- Job: hold one rear swivel caster out to the side of a serving robot's frame post. Each robot needs one on the left and one on the right: 300 a year.
- Datum: the post's axis, with x outward and y backwards.
- The post is a 25 mm square steel tube with 1.5 mm walls, and it runs on above and below.
- The caster's swivel axis is at (78, −47). Its top plate is 60 x 60 mm, with four M6 holes on a 46 mm square, and bears from below.
- The roller touches the floor 24 mm off the swivel axis, in any direction.
- Worst load: staff rock the empty robot onto this one caster, 540 N upward.
- Indoors, on floors that are mopped.

This is a short cantilever, 91 mm from post to swivel, and bending at the post sets its thickness. With the roller trailing outward, the lever from the post's corner is 91 − 17 + 24 = 98 mm. The plate is about 63 mm wide there, so 6 mm gives 540 × 98 / (63 × 6²/6) = 140 MPa, against 235 MPa yield.

It is laser-cut from mild steel. A 25.3 mm square hole slides over the post, so the weld can run right round it. From a 42 mm collar the outline widens to a 64 mm pad under the caster plate. A 36 mm hole is centred on the swivel.

The M6 threads go right through and are cut after welding. With nothing countersunk or folded, the same piece turned over serves the other side.

CAD program (build123d, mm):

```python
"""Caster lug. Welded round a rear post, it carries a rear caster; the right one is the left one turned over."""

from build123d import *

REAR_CASTER_X = 200
REAR_CASTER_Y = 120
CASTER_HOLES = (46, 46)  # plate 60 x 60 of a 75 mm swivel caster, four M6
BRIDGE_T = 6
CASTER_LUG_COLLAR = 42
CASTER_LUG_PAD = 64
CASTER_LUG_WINDOW = 36
TUBE = 25
POST_X = 122
REAR_POST_Y = 167
SIDES = (1, -1)


def grid(pitch, x=0, y=0):
    return [(x + i * pitch[0] / 2, y + j * pitch[1] / 2) for i in SIDES for j in SIDES]


x, y, collar, pad = REAR_CASTER_X - POST_X, REAR_CASTER_Y - REAR_POST_Y, CASTER_LUG_COLLAR / 2, CASTER_LUG_PAD / 2
with BuildPart() as lug:
    with BuildSketch() as outline:
        Polygon((-collar, -collar), (x - pad, y - pad), (x + pad, y - pad), (x + pad, y + pad), (collar, collar), (-collar, collar),
                align=None)
        fillet(outline.vertices(), 8)
        RectangleRounded(TUBE + 0.3, TUBE + 0.3, 1.5, mode=Mode.SUBTRACT)
    extrude(amount=BRIDGE_T / 2, both=True)
    with Locations((x, y)):
        Hole(CASTER_LUG_WINDOW / 2)
    with Locations(*grid(CASTER_HOLES, x, y)):
        Hole(3)

result = lug.part
```
